In a robot's base drive, a motor pinion turns this gear, which turns the input of a hollow reducer. Heights are from the reducer hub's upper face, on the common axis.

1. Pinion: 26 teeth, module 2, 20° pressure angle, centre distance 136 mm, teeth from −1 to 21 mm.
2. Reducer hub below: pilot 100 mm in diameter and 5 mm high; six M8 threads on a 160 mm circle, screwed from above.
3. Ball bearing above: inner ring 90 mm bore, from 31 to 44 mm.
4. A fixed cable sleeve, 70 mm in diameter, runs through the middle.
5. The housing's ceiling is at 30.5 mm round the bearing, and at 31 mm beyond a radius of 70 mm.
6. Peak torque 260 N m at up to 650 rpm, in grease, reversing.
7. 300 pieces a year.

The centre distance fixes the tooth count: 2 × 136 / 2 − 26 = 110 teeth. At 260 N m the tooth force is 260 / 0.110 = 2,360 N. With a 20 mm face, bending stress is about 2,360 / (20 × 2 × 0.45) = 131 MPa. Case-hardened 16MnCr5 takes that easily and resists wear from constant reversing.

The blank is turned from hollow bar, hobbed and hardened. Hardening moves the metal, so the pilot and the bearing seat are ground afterwards. The teeth are cut 0.1 mm thin to keep backlash.

A 100 mm recess, 6 mm deep, centres the gear on the reducer. The hub above the teeth is 97 mm across and steps down to the 90 mm bearing seat, which leaves a shoulder for the inner ring. A 76 mm bore clears the sleeve by 3 mm a side. The M8 heads stand on the gear's upper face and end at 28 mm, 3 mm under the ceiling.

The part in CadQuery (millimetres):

```python
"""J1 centre gear. The reducer hub's upper face, the brief's zero height, is at z = 250 here."""

from math import acos, cos, degrees, pi, radians, sin, tan
import cadquery as cq

CLEAR = {3: 3.4, 4: 4.5, 5: 5.5, 6: 6.6, 8: 9, 10: 11, 12: 13.5, 16: 17.5}
BACKLASH = 0.05  # in modules, off each wheel's teeth, which are hardened after hobbing
BEARING_PRESS = 0.02


def polar(r, angle):
    return r * cos(radians(angle)), r * sin(radians(angle))


def ring(d, count, start=0):
    return [polar(d / 2, start + 360 * k / count) for k in range(count)]


J1_GEAR_SCREWS = ring(160, 6)
J1_MODULE = 2
J1_GEAR_Z = 110
J1_GEAR_LOW = 250
J1_GEAR_W = 20
J1_CEILING = 281
J1_BEARING = (90, 115, 13)


def involute_gear(sketch, module, teeth):
    """Spur teeth of 20 degrees, with a tooth on the x axis."""
    pitch = module * teeth / 2
    base, tip, root = pitch * cos(radians(20)), pitch + module, pitch - 1.25 * module
    unwound = lambda r: tan(acos(base / r)) - acos(base / r)
    half = lambda r: degrees((pi / 2 - BACKLASH) * module / (2 * pitch) + unwound(pitch) - unwound(r))
    low = max(base + 0.05 * module, root + 0.3 * module)
    flank, step = (low, (low + tip) / 2, tip), 360 / teeth
    sketch = sketch.moveTo(*polar(low, -half(low)))
    for k in range(teeth):
        rise, fall = ([polar(r, k * step + s * half(r)) for r in flank] for s in (-1, 1))
        sketch = (
            sketch.threePointArc(rise[1], rise[2])
            .lineTo(*fall[2])
            .threePointArc(fall[1], fall[0])
            .threePointArc(polar(root, (k + 0.5) * step), polar(low, (k + 1) * step - half(low)))
        )
    return sketch.close()


def blank_rim(module, teeth, low, high):
    return [(module * (teeth + 2), low), (module * (teeth + 2), high)]


J1_GEAR_TOP, J1_HUB_TOP, J1_GEAR_PILOT = J1_GEAR_LOW + J1_GEAR_W, J1_CEILING + J1_BEARING[2], 100
J1_GEAR_OUTSIDE = [
    *blank_rim(J1_MODULE, J1_GEAR_Z, J1_GEAR_LOW, J1_GEAR_TOP),
    (97, J1_GEAR_TOP),
    (97, J1_CEILING),
    (J1_BEARING[0] + BEARING_PRESS, J1_CEILING),
    (J1_BEARING[0] + BEARING_PRESS, J1_HUB_TOP - 1),
    (J1_BEARING[0] - 2, J1_HUB_TOP),
]
J1_GEAR_INSIDE = [
    (J1_GEAR_PILOT + 2, J1_GEAR_LOW),
    (J1_GEAR_PILOT, J1_GEAR_LOW + 1),
    (J1_GEAR_PILOT, J1_GEAR_LOW + 6),
    (76, J1_GEAR_LOW + 6),
    (76, J1_HUB_TOP),
]

gear = (
    cq.Workplane("XZ")
    .polyline([(d / 2, z) for d, z in J1_GEAR_OUTSIDE + J1_GEAR_INSIDE[::-1]])
    .close()
    .revolve(360, (0, 0), (0, 1))
    .copyWorkplane(cq.Workplane("XY", origin=(0, 0, J1_GEAR_TOP)))
    .pushPoints(J1_GEAR_SCREWS)
    .hole(CLEAR[8])
)

rim = cq.Workplane("XY", origin=(0, 0, J1_GEAR_LOW)).circle(J1_MODULE * (J1_GEAR_Z + 3) / 2)
gaps = involute_gear(rim, J1_MODULE, J1_GEAR_Z).extrude(J1_GEAR_W)

result = gear.cut(gaps)
```
